Foam discs are loaded through the top of a toy robot's head. This part closes the opening; children open it dozens of times a day.

Datum: centre of the tube's flat rim (mm).
- The rim is a ring, 41.7 inside and 50 outside. Discs of 40 must drop straight in when it is open.
- A fixed 2 mm steel hinge pin lies across the head, 29.5 behind the centre and 2 above the rim, between two lugs 10 apart.
- Between the lugs stands a wall. Its rear face is 1.72 in front of the pin's axis and its top 3.2 below it. It may serve as a stop.
- Opening angle about 100°.
- A child will bend it back too far. It must not break, and must go back on without tools.
- Up to 10 above the rim is free.
- 120,000 a year.

Forcing is certain, so the hinge is made to let go. The knuckle has a 2.12 mm bore with a 1.9 mm slot in its underside. Past the stop, the slot springs over the 2 mm pin and the lid comes off whole; a push snaps it back on. That 0.1 mm holds the pin, and ABS has the give for it. The spring comes from the 1.2 mm of plastic over the bore, some 2.1 mm long and 2.1 mm above the slot's lips: 1.2 × 0.1 / (2 × 2.1 × 2.1) = 1.4% strain, where ABS stands about 2% time after time. A 1.7 mm slot would grip harder, but its lips, 2.3 mm down, would have to give 0.3 mm: 1.2 × 0.3 / (2 × 2.3 × 2.1) = 3.7%, and the knuckle would soon crack.

The knuckle is 9.6 mm wide, for 0.2 mm of play at each lug. Its tail is shaped to meet the wall at 100°, so the lid stands open by itself.

The cover is a shallow dome, 52 mm across and 6.5 mm high, with a 1.5 mm roof and a 3 mm edge that stands on the rim. It overhangs the rim by 1 mm all round, and a nail notch 1.8 mm deep at the front gives a finger its hold. The mould parts at the rim; one slide forms the pin's bore. Nothing latches the lid, so it can fall open if the toy tips over.

The part in FreeCAD (millimetres):

```python
"""Lid, drawn closed. z is up and the head faces -y; the centre of the tube's rim lies at (0, 7, 379.5)."""

import FreeCAD as App
import Part
from FreeCAD import Vector
from math import cos, radians, sin, tan

X, Y, Z = Vector(1, 0, 0), Vector(0, 1, 0), Vector(0, 0, 1)
DRAFT = 0.8
PIN_D = 2.0
RUN = 0.12
LID_RANGE = 100
TURRET_TOP = 379.5
LID_R, LID_TOP, LID_HINGE, LID_KNUCKLE = 26, 386, (36.5, 381.5), 4.8
LID_NOTCH = (11, 1.4, 1.8)  # for a fingernail: half width, height and depth
LID_THROAT = 1.9  # 0.1 under the pin: a narrower slot would overstrain the ABS each time it snaps
MAGAZINE_Y = 7


def outline(points, across, at):
    """An upright face within (u, z) or (u, z, corner radius), with u measured along across from at."""
    ps, n = [at + across * p[0] + Z * p[1] for p in points], len(points)
    corners = []
    for k, p in enumerate(ps):
        if len(points[k]) < 3:
            corners.append((p,))
            continue
        a, b = (p - ps[k - 1]).normalize(), (ps[(k + 1) % n] - p).normalize()
        r, bend = points[k][2], a.getAngle(b)
        leg = r * tan(bend / 2)
        corners.append((p - a * leg, p + (b - a).normalize() * (r * (1 / cos(bend / 2) - 1)), p + b * leg))
    edges = []
    for c, following in zip(corners, corners[1:] + corners[:1]):
        if len(c) > 1:
            edges.append(Part.Arc(*c).toShape())
        edges.append(Part.LineSegment(c[-1], following[0]).toShape())
    return Part.Face(Part.Wire(edges))


def turned(profile, at):
    """A profile of (radius, height[, corner radius]) turned about z; its seam lies aslant, off every parting."""
    out = Vector(cos(radians(215)), sin(radians(215)), 0)
    return outline(profile, out, at).revolve(at, Z, 360)


def rect(x0, x1, y0, y1, z):
    return Part.makePolygon([Vector(x0, y0, z), Vector(x1, y0, z), Vector(x1, y1, z), Vector(x0, y1, z), Vector(x0, y0, z)])


def dome(wall):
    return turned([(0, rim - wall), (LID_R - wall * 2, rim - wall), (LID_R - wall * 2, rim + 2.4 - wall, 1.6 - wall * 0.7),
                   (13, crest - wall, 55), (0, crest - wall)], Vector(0, MAGAZINE_Y, 0))


def lid_notch():
    half, high, deep = LID_NOTCH
    low, top = TURRET_TOP - high * 0.6, TURRET_TOP + high
    front = outline([(half + 3, low), (half - 5, top, 15), (5 - half, top, 15), (-half - 3, low)], X, Vector(0, MAGAZINE_Y - 15, 0))
    front = front.extrude(Vector(0, 14 - LID_R, 0))
    return front.cut(Part.makeCylinder(LID_R - deep, LID_TOP - TURRET_TOP + 2, Vector(0, MAGAZINE_Y, TURRET_TOP - 2)))


(hy, hz), rim, crest = LID_HINGE, TURRET_TOP, LID_TOP
tilt = radians(LID_RANGE - 90)
tail = [(hy + u * cos(tilt) - v * sin(tilt), hz + u * sin(tilt) + v * cos(tilt)) for u, v in ((5, -1.5), (5, 0.5))]

part = dome(0).cut(dome(1.5)).cut(lid_notch())

knuckle = outline([(hy - 5.5, rim + 0.2), (hy - 2.2, rim + 0.2), (hy - 0.3, hz - 2.2), *tail, (hy + 1, hz + 2.4, 2), (hy - 5.5, hz + 1.4)],
                  Y, Vector(-9, 0, 0)).extrude(Vector(18, 0, 0))
inset = (crest - rim + 1) * tan(radians(DRAFT))
flanks = Part.makeLoft([rect(-LID_KNUCKLE, LID_KNUCKLE, hy - 9, hy + 9, rim - 1),
                        rect(inset - LID_KNUCKLE, LID_KNUCKLE - inset, hy - 9 + inset, hy + 9 - inset, crest)], True, True)
part = part.fuse(knuckle.common(flanks)).removeSplitter()

part = part.cut(Part.makeCylinder((PIN_D + RUN) / 2, 18, Vector(9, hy, hz), Vector(-1, 0, 0)))
part = part.cut(Part.makeBox(18, LID_THROAT, 3, Vector(-9, hy - LID_THROAT / 2, hz - 3)))  # forced past its stop, it snaps off the pin, and is pressed back on

result = part
Part.show(result)
```
